- Sinks an emergency stop button into the side of a mobile robot, so that passing furniture does not strike it but a palm does.
- Datum: outer face of the side cover, on the button's axis.
- Cover: 1.52 mm sheet with an opening 65 mm square, corners R10.5; four M3 threads on a 68 mm square round it.
- Switch: 22 mm mounting thread with a key 2.8 mm wide reaching 12.6 mm from the axis; clamps panels of up to 6 mm. The red head is 40 mm across, its top 39 mm above the mounting face, and moves in 5 mm.
- The head must stand 5 to 10 mm proud of its surround, still be proud when pressed, and leave room for fingers to twist it free.
- Load: a palm blow of 200 N.
- White, indoors, 20 a year.

A square pocket with a keyed floor and a thin flange would need a costly mould, so it is printed in PA12 and painted in two colours. The flange is white like the cover. The pocket's floor, walls and chamfer are yellow, because ISO 13850 asks for yellow behind the red head of an emergency stop, which white all over would miss. The chamfer's outer edge is the line to mask to, and both colours go on before the switch is fitted.

The depth follows from the head. With the floor 29 mm behind the cover and a 2 mm flange in front, the head stands 39 - 29 - 2 = 8 mm proud, and 3 mm when pressed. The pocket is 60 mm square inside, which leaves 10 mm beside the head for fingers; a 1.5 mm chamfer opens the mouth.

The floor takes the blow, so it is 4 mm thick where the walls are 2 mm. As a clamped strip across the pocket, less the switch hole and its notch, it sees (200 x 60/8)/(35.9 x 4²/6) = 16 MPa, about a third of what printed PA12 bears.

The 22.3 mm hole has a 3.2 mm notch for the switch's key, so twisting the head cannot turn the body. The 78 mm flange covers the opening by 6.5 mm all round and has four 3.4 mm holes.

The part in FreeCAD (millimetres):

```python
"""Stop cup."""

import FreeCAD as App
import Part
from FreeCAD import Vector

CLEAR = {3: 3.4, 4: 4.5, 5: 5.5, 6: 6.6}
BUTTON_HOLE = 22.3
CUP_FLANGE, CUP_W, CUP_R, CUP_DEEP, CUP_WALL, CUP_PITCH, CUP_FLARE = 78, 64, 10, 29, 2, 68, 1.5  # the head stands 8 proud, for a flat palm and for twisting
CUP_FLOOR, KEY_NOTCH = 4, (24.1, 3.2)  # IEC 60947-5-1 hole with its key notch


def rounded_box(width, radius, bottom, top):
    box = Part.makeBox(width, width, top - bottom, Vector(-width / 2, -width / 2, bottom))
    uprights = [e for e in box.Edges if e.BoundBox.XLength < 0.01 and e.BoundBox.YLength < 0.01]
    return box.makeFillet(radius, uprights)


cup = rounded_box(CUP_FLANGE, 4, 0, CUP_WALL)
cup = cup.fuse(rounded_box(CUP_W, CUP_R, -CUP_DEEP - CUP_FLOOR, 0)).removeSplitter()

# pocket, painted yellow inside as the ground of the red head
cup = cup.cut(rounded_box(CUP_W - 2 * CUP_WALL, CUP_R - CUP_WALL, -CUP_DEEP, CUP_WALL)).removeSplitter()
rim = [
    e for e in cup.Edges
    if e.CenterOfMass.z > CUP_WALL - 0.01
    and max(abs(e.CenterOfMass.x), abs(e.CenterOfMass.y)) < CUP_W / 2
]
cup = cup.makeChamfer(CUP_FLARE, rim)  # room for the fingers that twist the head

bottom = -CUP_DEEP - CUP_FLOOR - 1
height = CUP_WALL + 1 - bottom
cutters = [Part.makeCylinder(BUTTON_HOLE / 2, height, Vector(0, 0, bottom))]
# keeps the switch from turning when its head is twisted
cutters.append(Part.makeBox(KEY_NOTCH[1], KEY_NOTCH[0] - BUTTON_HOLE / 2, -bottom, Vector(-KEY_NOTCH[1] / 2, 0, bottom)))
for x in (-CUP_PITCH / 2, CUP_PITCH / 2):
    for y in (-CUP_PITCH / 2, CUP_PITCH / 2):
        cutters.append(Part.makeCylinder(CLEAR[3] / 2, height, Vector(x, y, bottom)))
for cutter in cutters:
    cup = cup.cut(cutter)

result = cup.removeSplitter()
Part.show(result)
```
